An arch over a driverless truck holds its navigation scanner about 2 m up. This is the right-hand upright, 300 a year. Heights in mm from the floor.
- Foot plate: 68 wide, from 770 to 894, against the leg's front. Its four M8 heads, Ø13, stand 25 either side of the leg's axis and must take a key.
- Cable: a Ø20 rubber bush comes through the foot plate at 832 and must open into the leg. The cable runs on inside to the top.
- Knee: at 1,656 the next tube leans 28.2° inward. It will take the leg's section.
- A crossbar meets the inner side at 1,415.
- Room behind the foot plate: 60, to a moving plate.
- Carries about 3 kg at the top, which must not sway when the truck brakes.

Strength is no issue with 3 kg on top; stiffness and a cable duct are. A rectangular tube gives both. I use 30 × 50 × 2 in S235, which saws and welds easily. The 30 mm side fits between the screw heads with 3.5 mm to spare each side. The 50 mm side lies along the truck, where braking sways the arch, and leaves 10 to the moving plate.

The tube bends no tighter than R90, so the knee is a mitre. Half of 28.2° is 14.1°, cut with the outer side longer, and the next tube meets it with an equal section.

The leg starts at 776, 6 mm above the foot plate's edge, which leaves a ledge for the weld, and is 880 long on its axis. A 20 mm hole in the front wall only, 56 above the lower end, takes the cable's bush.

The part in build123d (millimetres):

```python
"""Right arch leg. z = 0 is its lower end, 776 above the floor; +x points outward, +y to the rear."""

import math
from build123d import *

def sin(degrees):
    return math.sin(math.radians(degrees))


def cos(degrees):
    return math.cos(math.radians(degrees))


def tan(degrees):
    return math.tan(math.radians(degrees))


ARCH_HALF = 312
ARCH_KNEE = 1660
ARCH_TOP = 1915
ARCH_TOP_HALF = 175
TUBE_WIDE, TUBE_WALL, TUBE_CORNER = 30, 2, 4
TUBE_DEEP = 50
ARCH_FOOT_Z = 832
FOOT_SIZE = (68, 124)
ARCH_LEAN = math.degrees(math.atan2(ARCH_HALF - ARCH_TOP_HALF, ARCH_TOP - ARCH_KNEE))
KNEE_Z = ARCH_KNEE - TUBE_WIDE / 2 * tan(ARCH_LEAN / 2)
LEG_START = ARCH_FOOT_Z - FOOT_SIZE[1] / 2 + 6
WIRE_HOLE = 20
REAR = (0, 1, 0)
ON_END = (Align.CENTER, Align.CENTER, Align.MIN)
CUT = Mode.SUBTRACT


def facing(at, way):
    """A place whose z points that way."""
    return Plane(at, z_dir=way).location


def boss(places, way, d, long, mode=Mode.ADD):
    with Locations(*[facing(at, way) for at in places]):
        Cylinder(d / 2, long, align=ON_END, mode=mode)


def hole(places, way, d, long):
    boss(places, way, d, long, CUT)


def mitred_tube(long, first, second):
    """Arch tube along z from 0; each end leans by its mitre, longer toward +x."""
    with BuildPart() as tube:
        with BuildSketch(Plane.XY.offset(-TUBE_WIDE)):
            RectangleRounded(TUBE_WIDE, TUBE_DEEP, TUBE_CORNER)
            RectangleRounded(TUBE_WIDE - 2 * TUBE_WALL, TUBE_DEEP - 2 * TUBE_WALL, TUBE_CORNER - TUBE_WALL, mode=CUT)
        extrude(amount=long + 2 * TUBE_WIDE)
        split(bisect_by=Plane((0, 0, 0), z_dir=(sin(first), 0, cos(first))), keep=Keep.TOP)
        split(bisect_by=Plane((0, 0, long), z_dir=(-sin(second), 0, cos(second))), keep=Keep.BOTTOM)
    return tube.part


with BuildPart() as leg:
    add(mitred_tube(KNEE_Z - LEG_START, 0, ARCH_LEAN / 2))
    hole([(0, -TUBE_DEEP / 2, ARCH_FOOT_Z - LEG_START)], REAR, WIRE_HOLE, TUBE_WALL)

result = leg.part
```
